This part carries the flight controller, at most 0.2 kg, above the hub of a spraying drone. The controller has M3 screws on a 45 mm square about the centre; some makes have no screw holes and are strapped down instead. Measured from the same centre, four M3 spacers at (±52, ±22) hold the part 10 mm above the hub's top plate. Two supply plugs lie on that plate from x = 61 mm outward, and must stay reachable. So must the M4 screws at (±55.9, ±55.9), which are driven from above. The underside of a controller may have bare contacts. It sits in a closed housing that can get damp. 300 a year.

Bare contacts may rest on it, so the deck should insulate. Phenolic laminate does that and is routed from sheet without any tooling. With only 0.2 kg on four spacers, 2 mm is thick enough.

The deck is 116 mm wide, so its edge at x = 58 stops 3 mm short of the supply plugs. Lengthwise it is 120 mm. A full rectangle of that size would cover the four M4 screws, so the corners are cut off on a slant that passes about 12 mm inside the screws' centres and leaves room for their heads and the key. The spacers and the controller's square get 3.4 mm holes. For controllers without holes there are two slots, 60 by 8 mm, at y = ±33, through which a strap goes round the deck.

The model, in CadQuery:

```python
"""Electronics deck."""

import cadquery as cq

M3_CLEAR = 3.4
PLATE_CORNER = 6
DECK, DECK_T, DECK_POST = (116, 120), 2, (52, 22)
DECK_HOLES, DECK_SLOT, DECK_SLOT_Y = 45, (60, 8), 33    # 45 mm square of a flight controller; slots for its strap


def mirrored(half):
    """A closed outline from its half on the +y side."""
    return [*half, *[(x, -y) for x, y in reversed(half)]]


def quartered(quarter):
    """A closed outline from its first quadrant."""
    return mirrored([*quarter, *[(-x, y) for x, y in reversed(quarter)]])


def corners(x, y):
    return [(x, y), (-x, y), (-x, -y), (x, -y)]


deck = (
    cq.Workplane("XY")
    .polyline(quartered([(DECK[0] / 2, DECK[1] / 4), (DECK[0] / 3, DECK[1] / 2)]))
    .close()
    .extrude(DECK_T)
    .edges("|Z")
    .fillet(PLATE_CORNER)
    .faces(">Z")
    .workplane(origin=(0, 0, DECK_T))
    .pushPoints([(0, DECK_SLOT_Y), (0, -DECK_SLOT_Y)])
    .slot2D(*DECK_SLOT)
    .cutThruAll()
    .faces(">Z")
    .workplane(origin=(0, 0, DECK_T))
    .pushPoints([*corners(*DECK_POST), *corners(DECK_HOLES / 2, DECK_HOLES / 2)])
    .hole(M3_CLEAR)
)

result = deck
```
